This body holds a spindle motor's stator and passes its heat to air blown along the outside. Datum: axis and front face, z rearward; 400 a year, IP65.

- Stator: 250.08 mm across, z 60 to 410, loaded from the rear; top notch 8.2 wide, 3 deep. 360 N m peak, 84 K warm-up.
- End shields: faces at z 0 and 512, spigots 251.88 x 12, 5 mm dowels 137 above the axis. M10 tie rods pass on the diagonals at radius 139.5.
- Duct: 302 inside. Its rails lie 145 from the axis on four sides, M5 screws at z 52, 262, 488 (terminal side 52, 212, 364).
- Feet, at z 60 and 398: M8 screws from below, 127 out and 64 down (z ±28), and 69 out, 128 down.
- Terminal box, on the right seen from the front: neck 114 x 56 at z 445, face 138 out, M6 screws at ±47 and ±19; coil leads pass through.

Heat has to cross the wall and leave along the air's path, so the body is a 6063-T6 extrusion with lengthwise fins every 4.5 degrees. The die also forms the four ribs for the rails and the pads for feet and box. Fins are left out on the diagonals, where the tie rods run.

The length is sawn, faced to 512 mm and bored. The 250 mm stator seat leaves an 8 mm wall and ends at a shoulder at z = 60. Both ends open to 252 mm for the spigots.

When 84 K warmer, aluminium outgrows the steel stack by 0.23 mm, more than the 0.08 mm of grip. Five M8 threads through the top rib therefore take set screws that reach into the notch: 28 MPa at peak torque, averaged over their projected area. A sixth, at z = 414, stops the stack from moving back. All six threads open into the motor, so thread locker on the screws seals them. A 68 x 26 mm opening beside the coil end lets the leads out.

The model, in build123d:

```python
"""Housing."""

import math
from build123d import *

SHAFT_HEIGHT = 160
PITCH = {3: 0.5, 4: 0.7, 5: 0.8, 6: 1.0, 8: 1.25, 10: 1.5, 12: 1.5, 16: 1.5, 20: 2.5, 40: 1.5}
TAP_DRILL = {3: 2.5, 4: 3.3, 5: 4.2, 6: 5.0, 8: 6.8, 10: 8.5, 12: 10.5, 16: 14.5, 20: 17.5, 40: 38.5}
STATOR_D = 250
STACK_AT, STACK_L = 108, 350
HOUSING_AT, HOUSING_L = 48, 512
TUBE_D, TUBE_BORE = 266, 246
FIN_TIP_D, FIN_FLATS = 299, 290  # within the lathe's swing, so the duct rails are screwed on
FIN_STEP, FIN_ROOT_T, FIN_TIP_T, SHORT_FIN_D = 4.5, 4.6, 3.4, 290
RIB_W = 16
SEAT_D = 252
SEAT_DEPTH = 14
DOWEL_D = 5
DOWEL_R = 137
DOWEL_DEPTH = 9
STATOR_LOCKS = (110, 170, 230, 290, 350)  # set screws in the stack's notch: 28 MPa at peak torque
STATOR_STOP_Z = STACK_AT + STACK_L + 4 - HOUSING_AT
BOX_PAD_X, BOX_PAD_W, BOX_FLAT_W, BOX_FLAT_Z, BOX_FLAT_R = 138, 56, 66, 380, 9
FOOT_X = 127
FEET_AT = (108, 446)
FOOT_H = 96
TOE_H = 32
FOOT_SCREW_SPAN = 56
TOE_SCREW_X = -58
FOOT_PAD_X, FOOT_PAD_H, TOE_PAD_X = 135, 34, (54, 77)
RAIL_SCREW_Z = (52, 262, 488)
BOX_RAIL_SCREW_Z = (52, 212, 364)
BOX_AT = 483
BOX_NECK_X = 10
BOX_OPENING = (68, 26, 9)
BOX_SCREW_SPAN = (94, 38)
DOWN = (Align.CENTER, Align.CENTER, Align.MAX)


def facing(point, out):
    """A place on a face, with its z pointing out of the metal."""
    return Plane(origin=point, z_dir=out).location


def on_face(points, z, out=1):
    return [facing((x, y, z), (0, 0, out)) for x, y in points]


def on_side(angle, distance, stations, span=0):
    """Places on the flat that looks toward angle: one row along z, or two rows a span apart."""
    across = (-span / 2, span / 2) if span else (0,)
    return [Rot(0, 0, angle) * facing((distance, y, z), (1, 0, 0)) for z in stations for y in across]


PLAIN_SIDE, TOP, BOX_SIDE, BOTTOM = SIDES = (0, 90, 180, 270)
SEAM_SIDES = (PLAIN_SIDE, TOP, BOTTOM)
DOWEL = [(0, DOWEL_R)]
HOUSING_DOWELS = on_face(DOWEL, 0, -1) + on_face(DOWEL, HOUSING_L)
FOOT_SCREWS = [(0, side * FOOT_SCREW_SPAN / 2) for side in (-1, 1)]
NECK_Z = BOX_AT + BOX_NECK_X - HOUSING_AT
FEET_Z = [at - HOUSING_AT for at in FEET_AT]
RAIL_TAPS = ([p for side in SEAM_SIDES for p in on_side(side, FIN_FLATS / 2, RAIL_SCREW_Z)]
             + on_side(BOX_SIDE, FIN_FLATS / 2, BOX_RAIL_SCREW_Z), 5, 12)
FOOT_TAPS = (on_side(BOTTOM, SHAFT_HEIGHT - FOOT_H, [z + y for z in FEET_Z for _, y in FOOT_SCREWS], 2 * FOOT_X), 8, 18)
TOE_TAPS = (on_side(BOTTOM, SHAFT_HEIGHT - TOE_H, FEET_Z, 2 * (FOOT_X + TOE_SCREW_X)), 8, 13)
BOX_TAPS = (on_side(BOX_SIDE, BOX_PAD_X, [NECK_Z + side * BOX_SCREW_SPAN[0] / 2 for side in (-1, 1)], BOX_SCREW_SPAN[1]), 6, 18)
LOCK_TAPS = (on_side(TOP, FIN_FLATS / 2, (*STATOR_LOCKS, STATOR_STOP_Z)), 8, 24)


def drill_depth(size, thread_depth):
    return thread_depth + 2.5 * PITCH[size]


def tap(places, size, depth):
    """Threads of a given depth; those for the set screws and the terminal box break through into the bore."""
    with Locations(*places):
        Cylinder(size / 2, depth, align=DOWN, mode=Mode.SUBTRACT)
        Cylinder(TAP_DRILL[size] / 2, drill_depth(size, depth), align=DOWN, mode=Mode.SUBTRACT)


def drill(places, diameter, depth):
    with Locations(*places):
        Cylinder(diameter / 2, depth, align=DOWN, mode=Mode.SUBTRACT)


def profile(points, plane=Plane.XZ):
    """A closed outline; a third number rounds that corner."""
    with BuildSketch(plane) as sketch:
        with BuildLine():
            Polyline(*[p[:2] for p in points], close=True)
        make_face()
        for x, y, radius in (p for p in points if len(p) == 3):
            fillet(sketch.vertices().sort_by_distance((x, y, 0))[0], radius)
    return sketch.sketch


def both_sides(half):
    return [(x, -y) for x, y in half] + half[::-1]


def fins():
    """(angle, tip diameter) of each fin. None stands on a rib, beside a tie rod, or where a foot reaches up."""
    found = []
    for k in range(round(360 / FIN_STEP)):
        angle = (k + 0.5) * FIN_STEP
        off_diagonal = abs(angle % 90 - 45)
        below = -math.degrees(math.asin(math.sin(math.radians(angle))))
        if FIN_STEP < off_diagonal < 45 - FIN_STEP and not 22 < below < 45 and not 58 < below < 68:
            found.append((angle, SHORT_FIN_D if 45 < below < 58 else FIN_TIP_D))
    return found


def housing_section(stock=0.0):
    """The extruded section; stock is what the foot pads have on them before milling."""
    with BuildSketch() as sketch:
        Circle(TUBE_D / 2)
        for angle, tip in fins():
            Polygon(*both_sides([(TUBE_D / 2 - 1, FIN_ROOT_T / 2), (tip / 2 - 0.8, FIN_TIP_T / 2), (tip / 2, FIN_TIP_T / 2 - 0.8)]),
                    align=None, rotation=angle)
        Rectangle(FIN_FLATS, RIB_W)
        Rectangle(RIB_W, FIN_FLATS)
        Rectangle(BOX_PAD_X + 1, BOX_PAD_W, align=(Align.MAX, Align.CENTER))
        with Locations((0, FOOT_H - SHAFT_HEIGHT - stock)):
            Rectangle(2 * FOOT_PAD_X, FOOT_PAD_H + stock, align=(Align.CENTER, Align.MIN))
        with Locations(*[(side * sum(TOE_PAD_X) / 2, TOE_H - SHAFT_HEIGHT - stock) for side in (-1, 1)]):
            Rectangle(TOE_PAD_X[1] - TOE_PAD_X[0], TOE_H, align=(Align.CENTER, Align.MIN))
        Rectangle(FIN_FLATS, FIN_FLATS, mode=Mode.INTERSECT)
        Circle(TUBE_BORE / 2, mode=Mode.SUBTRACT)
    return sketch.sketch


STACK_Z = STACK_AT - HOUSING_AT
HOUSING_FRONT_BORE = [(SEAT_D / 2 + 1, 0), (SEAT_D / 2, 2), (SEAT_D / 2, SEAT_DEPTH)]
HOUSING_REAR_BORE = [(SEAT_D / 2 + 1, HOUSING_L), (SEAT_D / 2, HOUSING_L - 2), (SEAT_D / 2, STACK_Z + STACK_L + 6),
                     (STATOR_D / 2, STACK_Z + STACK_L + 2), (STATOR_D / 2, STACK_Z)]

with BuildPart() as part:
    extrude(housing_section(), HOUSING_L)
    for bore in (HOUSING_FRONT_BORE, HOUSING_REAR_BORE):
        revolve(profile([(0, bore[0][1]), *bore, (0, bore[-1][1])]), Axis.Z, mode=Mode.SUBTRACT)
    with BuildSketch(Plane.YZ.offset(-BOX_PAD_X)):
        with Locations((0, BOX_FLAT_Z)):
            RectangleRounded(BOX_FLAT_W, HOUSING_L, BOX_FLAT_R, align=(Align.CENTER, Align.MIN))
    extrude(amount=-RIB_W, mode=Mode.SUBTRACT)
    with BuildSketch(Plane.YZ.offset(-BOX_PAD_X)):
        with Locations((0, NECK_Z)):
            RectangleRounded(*BOX_OPENING, rotation=90)
    extrude(amount=2 * RIB_W, mode=Mode.SUBTRACT)
    for holes in (RAIL_TAPS, FOOT_TAPS, TOE_TAPS, BOX_TAPS, LOCK_TAPS):
        tap(*holes)
    drill(HOUSING_DOWELS, DOWEL_D, DOWEL_DEPTH)
    with Locations(*HOUSING_DOWELS), Locations((0, 0, -DOWEL_DEPTH)):
        Cone(0, DOWEL_D / 2, 0.3 * DOWEL_D, align=DOWN, mode=Mode.SUBTRACT)

result = part.part
```
